Top jaw for a two-jaw lathe chuck. The user bores or mills it to the shape of each workpiece, so it is used up and replaced. Heights are from the pitch line of the serration.

- Sits on a master jaw with 1.5 mm x 60° serration across the direction of travel.
- A nut's tongue, 13.94 mm wide, stands 2 mm above the pitch line along the middle and locates the jaw sideways.
- Two M12 socket bolts, 25 mm apart, screw into that nut; its thread runs from 2 mm above to 18 mm below the pitch line.
- Grip: up to 28.7 kN, radially outward on the jaw, about 16 mm up.
- With the chuck shut, the outer end is 99.3 mm from the axis; an identical jaw faces it across the axis.
- Room in front: 50 mm.
- 1,200 a year with new chucks.

Because the user cuts this jaw, it must stay machinable: C45 flat bar, milled and not hardened. It is 95 long, 35 wide and stands 33.5 above the pitch line. Shut, its inner end is 4.3 from the axis, so there is metal to bore for small work and the two jaws still stay 8.6 apart.

The groove for the tongue is 14 wide and 3 deep, which leaves 1 above the tongue. It is deeper than the teeth, which a form cutter makes straight across the bar.

The bolt holes lie 24 and 49 from the outer end. Their counterbores are 21 deep, so the 12 high heads sit 9 below the front and the user can face the jaw without touching them. An M12 x 30 bolt then reaches 17.5 below the pitch line and has 19.5 of thread in the nut.

The part in CadQuery (millimetres):

```python
"""Soft jaw. Its origin is the outer end of the pitch line."""

from math import radians, tan
import cadquery as cq

CLEAR = {5: 5.5, 6: 6.6, 8: 9, 12: 13.5}
EDGE = 0.5  # small chamfers
WAY_W = 35
SLOT_W = 14  # 8 in jaw face: slot 14, serration 1.5 x 60 deg, two M12 at 25
TOOTH_PITCH, TOOTH_ANGLE, TOOTH_FLAT = 1.5, 60, 0.25
TOOTH_LINE = 1.5  # pitch line above the front face of the chuck's body
TOOTH_ROOT = TOOTH_PITCH / 4 / tan(radians(TOOTH_ANGLE / 2))
TOOTH_TIP = TOOTH_ROOT * (1 - 2 * TOOTH_FLAT / TOOTH_PITCH)
SOFT_L, SOFT_W, SOFT_TOP = 95, 35, 35
SOFT_H = SOFT_TOP - TOOTH_LINE
SOFT_GROOVE = 3
SOFT_TEETH = int(SOFT_L / TOOTH_PITCH) + 1
JAW_BOLT_M = 12
JAW_BOLT_PITCH = 25
JAW_BOLT_END = 24
JAW_BOLT_XS = (-JAW_BOLT_END, -JAW_BOLT_END - JAW_BOLT_PITCH)
JAW_SEAT_D, JAW_SEAT_DEPTH = 19, 21


def serration(count):
    """The gaps between the teeth, from x = 0 toward -x, with the pitch line on z = 0."""
    half = (TOOTH_PITCH - TOOTH_FLAT) / 2
    gaps = cq.Workplane("XZ")
    for i in range(count):
        x = -i * TOOTH_PITCH
        gaps = gaps.polyline(
            [(x, TOOTH_ROOT), (x + half, -TOOTH_TIP), (x - half, -TOOTH_TIP)]
        ).close()
    return gaps.extrude(WAY_W, both=True)


jaw = (
    cq.Workplane("XY", origin=(-SOFT_L / 2, 0, -TOOTH_TIP))
    .box(SOFT_L, SOFT_W, SOFT_H + TOOTH_TIP, centered=(True, True, False))
    .edges("|Z")
    .chamfer(EDGE)
    .faces(">Z")
    .edges()
    .chamfer(EDGE)
    .cut(cq.Workplane("XY").box(2 * SOFT_L, SLOT_W, 2 * SOFT_GROOVE))
    .cut(serration(SOFT_TEETH))
)

result = (
    jaw.faces(">Z")
    .workplane(origin=(0, 0, SOFT_H))
    .pushPoints([(x, 0) for x in JAW_BOLT_XS])
    .cboreHole(CLEAR[JAW_BOLT_M], JAW_SEAT_D, JAW_SEAT_DEPTH, SOFT_H)
    .faces(">Z")
    .edges("%CIRCLE")
    .chamfer(EDGE)
)
```
